The foot of a tabletop robot tilts sideways, 45 degrees each way, on a servo in the calf. This part links the foot to that servo and gives it a second bearing.

Positions are from the tilt axis: y toward the sole, z along the axis, x across.
- Servo output: 4.8 mm spline, 21 teeth, from z -17.3 to -21.5. The standard cap, 13 x 4.4 mm with two 1.7 mm screws, closes from the side away from the sole.
- Servo and its frame: they fill z -17.3 to 9.5 and reach up to 11.8 mm from the axis toward the sole. The servo's lead bends there too.
- Calf plate: face at z 13.9, with a 1.7 mm pivot screw on the axis.
- Foot post: starts at y 18.6, 5.6 mm wide, with 2 mm screws at z 2.1 and -2.1.
- Side links: inner faces at x 9 and -9, with 1.7 mm screws at y 16.3, z 0.
- Load: 3.5 N standing, 6.9 N on one foot for a step, 0.22 N m at stall.
- 60 a year.

The servo has to sit between its own output and the second bearing, so the part is a U around it. The back of the U starts at y 14, 2.2 mm past the swinging servo frame. The heads of the post's screws take 1.7 mm of that and clear the frame by 0.5 mm, so the lead bends beside them, at z 5.5. The back is 4.6 mm thick and ends on the foot post, where two screws go through.

One leg is 4.4 mm thick, like the cap, and ends in the half bore for the spline. The other is 3.8 mm thick, clears the servo by 0.3 mm and takes the pivot screw. A step on one foot bends the back over 31 mm between the legs: 6.9 x 31 / 4 = 53 N mm, about 1 MPa. Stall loads it more, as it twists the back between the thicker leg and the post: 220 / (0.28 x 18 x 4.6²) = 2.1 MPa. PETG bears ten times that. The back is 18 mm wide to meet the side links and narrows toward the thinner leg.

PETG keeps its grip on the spline, where PLA would creep. It is printed on its back with both legs standing up, so no support is needed, and the seat is then broached.

The part in FreeCAD (millimetres):

```python
"""Shin yoke."""

import math
import FreeCAD as App
import Part
from FreeCAD import Vector

X, Y, Z = Vector(1, 0, 0), Vector(0, 1, 0), Vector(0, 0, 1)
PLAY = 0.3  # between faces that pass each other
POCKET = 0.2  # at either end of the clamp's cap
SCREW_D, SMALL = 2, 1.7  # thread-forming screws, which lock themselves; each enters two diameters or more
PILOT_D, CLEAR_D = {SCREW_D: 1.65, SMALL: 1.45}, {SCREW_D: 2.3, SMALL: 2.05}
LEAD_IN = 0.3
END_PLAY = 0.2  # under the head of a pivot screw
IDLER_R = 4
PILOT_EXTRA = 0.8  # past a screw's tip
SERVO_DOWN = 16
SPLINE_D = 4.8
SPLINE_TEETH = 21
TOOTH_DEPTH = 0.25
CLAMP = (11, 15.4)  # where a link lies along the output
CAP_L, CAP_H, CAP_GAP, CAP_SCREW_AT = 13, 5.4, 0.2, 4.1
RIDGES_WITHIN = 45  # degrees from either crown, so that the halves close straight
FOOT_SERVO_Z = -6.5  # the underside of the servo's ears, from which CLAMP is measured
STRAP_POST_HALF = 4.2
YOKE_Y, YOKE_HALF, YOKE_LEG_T = (14, 18.6), 9, 3.8
SHIN_T = 2.4
SHIN_SCREW_Y = 16.3
CALF_PLATE_T = 3
CALF_RECESS = 1


class Screw:
    """Where a head bears, the way it faces, the screw's length, and how much of that passes freely."""

    def __init__(self, at, out, length, grip, d=SCREW_D):
        self.at, self.out, self.length, self.grip, self.d = at, out, length, grip, d


def pivot(at, out, length, grip, d=SCREW_D):
    """A screw that serves as a pin: its head stays clear of the eye that turns on it."""
    return Screw(at + out * END_PLAY, out, length, grip + END_PLAY, d)


def flip(side, v):
    return Vector(side * v.x, v.y, v.z)


def both(screws):
    return [Screw(flip(side, s.at), flip(side, s.out), s.length, s.grip, s.d) for side in (1, -1) for s in screws]


def cap_screws(at, out, toward):
    middle = at + out * (sum(CLAMP) / 2) + toward * CAP_H
    return [Screw(middle + out.cross(toward) * (way * CAP_SCREW_AT), toward, 10, CAP_H + CAP_GAP, SMALL) for way in (1, -1)]


YOKE_LEG = (FOOT_SERVO_Z + SERVO_DOWN + PLAY, FOOT_SERVO_Z + SERVO_DOWN + PLAY + YOKE_LEG_T)
CALF_PLATE = (YOKE_LEG[1] + PLAY, YOKE_LEG[1] + PLAY + CALF_PLATE_T)
FOOT_IDLER = [pivot(Z * (CALF_PLATE[1] - CALF_RECESS), Z, 6, CALF_PLATE_T - CALF_RECESS + PLAY, SMALL)]
POST_SCREWS = [Screw(Vector(0, YOKE_Y[0], way * STRAP_POST_HALF / 2), -Y, 10, YOKE_Y[1] - YOKE_Y[0]) for way in (1, -1)]
SHIN_SCREWS = [Screw(Vector(YOKE_HALF + SHIN_T, SHIN_SCREW_Y, 0), X, 6, SHIN_T, SMALL)]
YOKE_SEAT = (Z * FOOT_SERVO_Z, -Z, -Y)


def symmetric(points):
    return [*points, *((-u, v) for u, v in reversed(points))]


def prism(points, along):
    """An outline, extruded along a vector."""
    return Part.Face(Part.makePolygon([*points, points[0]])).extrude(along)


def bore(at, out, diameter, depth):
    return Part.makeCylinder(diameter / 2, depth, at, -out)


def lead_in(at, out, diameter):
    return Part.makeCone(diameter / 2 + LEAD_IN, diameter / 2, LEAD_IN, at, -out)


def clearance_holes(screws):
    return [bore(s.at, s.out, CLEAR_D[s.d], s.grip) for s in screws]


def pilot_holes(screws):
    holes = []
    for s in screws:
        mouth = s.at - s.out * s.grip
        holes.append(bore(mouth, s.out, PILOT_D[s.d], s.length - s.grip + PILOT_EXTRA))
        holes.append(lead_in(mouth, s.out, PILOT_D[s.d]))
    return holes


def spline(at, out, toward, span, within=90):
    """The MG90S's 21-tooth spline, with a groove at `toward`; only those within an angle of that line are drawn."""
    start, length = at + out * span[0], span[1] - span[0]
    angles = [360 / SPLINE_TEETH * k for k in range(SPLINE_TEETH)]
    grooves = []
    for angle in angles:
        if min(angle % 180, -angle % 180) <= within:
            turn = App.Rotation(out, angle)
            radial = turn.multVec(toward)
            tangent = out.cross(radial)
            centre = start + radial * (SPLINE_D / 2)
            corners = [centre + v * TOOTH_DEPTH for v in (radial, tangent, -radial, -tangent)]
            grooves.append(prism(corners, out * length))
    return Part.makeCylinder(SPLINE_D / 2, length, start, out).cut(grooves)


def spline_seat(at, out, toward):
    """Half a ridged bore for the spline of the servo at `at`, with the room for a cap on that side, and the cap's pilots."""
    middle = at + out * (sum(CLAMP) / 2) - toward * CAP_GAP
    u, v = out * ((CLAMP[1] - CLAMP[0]) / 2), out.cross(toward) * (CAP_L / 2 + POCKET)
    room = prism([middle - u - v, middle + u - v, middle + u + v, middle - u + v], toward * (2 * CAP_H))
    return [
        room,
        spline(at, out, toward, CLAMP, RIDGES_WITHIN),
        lead_in(at + out * CLAMP[0], -out, SPLINE_D),
        *pilot_holes(cap_screws(at, out, toward)),
    ]


clamp = (FOOT_SERVO_Z - CLAMP[1], FOOT_SERVO_Z - CLAMP[0])

outline = symmetric([(CAP_L / 2, 0), (YOKE_HALF, YOKE_Y[0]), (YOKE_HALF, YOKE_Y[1])])
foot = prism([Vector(x, y, clamp[0]) for x, y in outline], Z * (clamp[1] - clamp[0]))

outline = symmetric([(YOKE_HALF, clamp[1]), (YOKE_HALF, STRAP_POST_HALF), (IDLER_R, YOKE_LEG[0]), (IDLER_R, YOKE_LEG[1])])
post = prism([Vector(x, YOKE_Y[0], z) for x, z in outline], Y * (YOKE_Y[1] - YOKE_Y[0]))

left, right = Vector(-IDLER_R, 0, YOKE_LEG[0]), Vector(IDLER_R, 0, YOKE_LEG[0])
end = Part.Arc(left, Vector(0, -IDLER_R, YOKE_LEG[0]), right).toShape()
sides = Part.makePolygon([right, right + Y * YOKE_Y[0], left + Y * YOKE_Y[0], left])
leg = Part.Face(Part.Wire([end, *sides.Edges])).extrude(Z * YOKE_LEG_T)

yoke = post.multiFuse([foot, leg]).removeSplitter()
for hole in [
    *spline_seat(*YOKE_SEAT),
    *clearance_holes(POST_SCREWS),
    *pilot_holes([*FOOT_IDLER, *both(SHIN_SCREWS)]),
]:
    yoke = yoke.cut(hole)

result = yoke.removeSplitter()
Part.show(result)
```
